The knee servo of a walking robot travels with the shin. Design the piece that ties the servo's case to the shin's bracket, inside the fork of the thigh.

- Datum: the servo's centre at the underside of its lugs, z toward the output, sizes in mm.
- Servo case 40.4 × 20, down to z = −26.7, with four M3 lug screws on 49.5 × 10.
- The shin's bracket is 2 thick and lies flat against the plane y = 14. Its four M2.5 × 5 screws come from outside, at z = −7 and −19, and at x = 11 and 22 on one side of the robot or −11 and −22 on the other.
- The thigh's far plate turns past at z = −28.7.
- Knee torque reaches 2.6 N m about z.
- Volume: 16 a year. It works indoors, with a student's hand tools for repair.

The bracket's screws arrive from outside, so this wall has to hold the threads. They reach 3 mm past the bracket; a 2 mm wall leaves 1 mm of screw standing in the 2 mm gap, and 1 mm before the servo's case. The holes are therefore tapped straight into the sheet. At stall, two rows 11 mm apart pull with 2,600 / 11 = 236 N, or 118 N a screw.

Five columns of two holes, symmetrical about the middle, suit both sides of the robot with one piece.

The cradle is laser-cut from 2 mm 5052-H32, folded, then drilled and tapped in a jig. Two front tabs, 41 mm apart, take the lug screws in M3 threads.

Two rear tabs frame the servo's ends. Their outer faces are at z = −27.7, so the thigh's plate passes with 1 mm to spare. Slots 1 mm wide beside them let these short bends fold without tearing the wall.

CAD program (CadQuery, mm):

```python
"""Knee cradle. The grid is tapped, and a rear tab frames each end of the servo."""

import cadquery as cq

THICK, THIN = 2, 1.5
M2_5 = 2.5
M3 = 3
CLEAR_M2_5 = 2.7
SERVO_WIDTH = 20
LUG_PITCH_X = 49.5
LUG_PITCH_Y = 10
PIVOT_Z = -27.1
BEARING_WIDTH = 4
BEARING_FLANGE = 0.9
IDLER_FACE = PIVOT_Z - BEARING_WIDTH + BEARING_FLANGE  # outer face of a fork on the idler's side
CRADLE_LENGTH, CRADLE_FACE, CRADLE_GAP, CRADLE_BOTTOM = 55, 14, 41, -26
CRADLE_WALL = CRADLE_FACE - THICK / 2
GRID_X, GRID_Y, GRID_ROWS, LEG_PLANE = 11, 12, 5, CRADLE_BOTTOM / 2
REAR_TAB_Z, REAR_TAB_END, REAR_TAB_RELIEF = IDLER_FACE + THIN + 1, -7, 1  # the rear tabs run 1 clear of the thigh's far plate, and end short of the step that it takes toward the servo on its way to the hip
BELOW = (True, True, False)  # boxes stand on a workplane set below their top
LUGS = [(i * LUG_PITCH_X / 2, j * LUG_PITCH_Y / 2) for i in (-1, 1) for j in (-1, 1)]
REAR_TAB_HOLES = [(i * (CRADLE_LENGTH + CRADLE_GAP) / 4, LUG_PITCH_Y / 2) for i in (-1, 1)]


def bent_strip(corners, thickness):
    """A strip as long as the cradle, bent from a wall into a tab, from the corners of its middle line."""
    (wall, wall_end), (_, tab_z), (tab_end, _) = corners
    half = thickness / 2
    toward_tab = half if tab_z > wall_end else -half
    outside = (wall + half, tab_z + toward_tab)
    inside = (wall - half, tab_z - toward_tab)
    return (
        cq.Workplane("YZ")
        .polyline([
            (wall + half, wall_end),
            outside,
            (tab_end, outside[1]),
            (tab_end, inside[1]),
            inside,
            (wall - half, wall_end),
        ])
        .close()
        .extrude(CRADLE_LENGTH / 2, both=True)
        .edges(cq.selectors.NearestToPointSelector((0, *outside)))
        .fillet(2 * thickness)
        .edges(cq.selectors.NearestToPointSelector((0, *inside)))
        .fillet(thickness)
    )


def cradle_blank():
    """A wall along the servo's +y side, with a tab under each lug; x = 0 is the servo's middle. The tabs are tapped for the lug screws"""
    gap = cq.Workplane("XY").workplane(offset=-2 * THICK).box(CRADLE_GAP, 2 * CRADLE_FACE, 2 * THICK, centered=BELOW)
    lug_holes = cq.Workplane("XY").pushPoints(LUGS).circle(M3 / 2).extrude(-THICK)
    return (
        bent_strip([(CRADLE_WALL, CRADLE_BOTTOM), (CRADLE_WALL, -THICK / 2), (-SERVO_WIDTH / 2, -THICK / 2)], THICK)
        .cut(gap)
        .cut(lug_holes)
    )


def make_servo_cradle(hole=CLEAR_M2_5):
    """The blank, with a grid of holes in its wall."""
    grid = (
        cq.Workplane("XZ")
        .center(0, LEG_PLANE)
        .rarray(GRID_X, GRID_Y, GRID_ROWS, 2)
        .circle(hole / 2)
        .extrude(-CRADLE_FACE)
    )
    return cradle_blank().cut(grid)


tab, rear, bend_from = (CRADLE_LENGTH - CRADLE_GAP) / 2, REAR_TAB_Z + THICK / 2, REAR_TAB_Z + 2 * THICK
reliefs = (
    cq.Workplane("XY")
    .workplane(offset=bend_from + REAR_TAB_RELIEF - 2 * THICK)
    .pushPoints([(i * (CRADLE_GAP / 2 - REAR_TAB_RELIEF + tab), 0) for i in (-1, 1)])
    .box(2 * tab, 2 * CRADLE_FACE, 2 * THICK, centered=BELOW)
)
rear_tabs = bent_strip(
    [(CRADLE_WALL, bend_from + REAR_TAB_RELIEF), (CRADLE_WALL, rear), (REAR_TAB_END, rear)], THICK
).cut(cq.Workplane("XY", origin=(0, 0, rear)).box(CRADLE_GAP, 4 * CRADLE_FACE, 10 * THICK))
rear_holes = (
    cq.Workplane("XY")
    .workplane(offset=REAR_TAB_Z)
    .pushPoints(REAR_TAB_HOLES)
    .circle(CLEAR_M2_5 / 2)
    .extrude(THICK)
)

result = make_servo_cradle(M2_5).cut(reliefs).union(rear_tabs).cut(rear_holes)
```
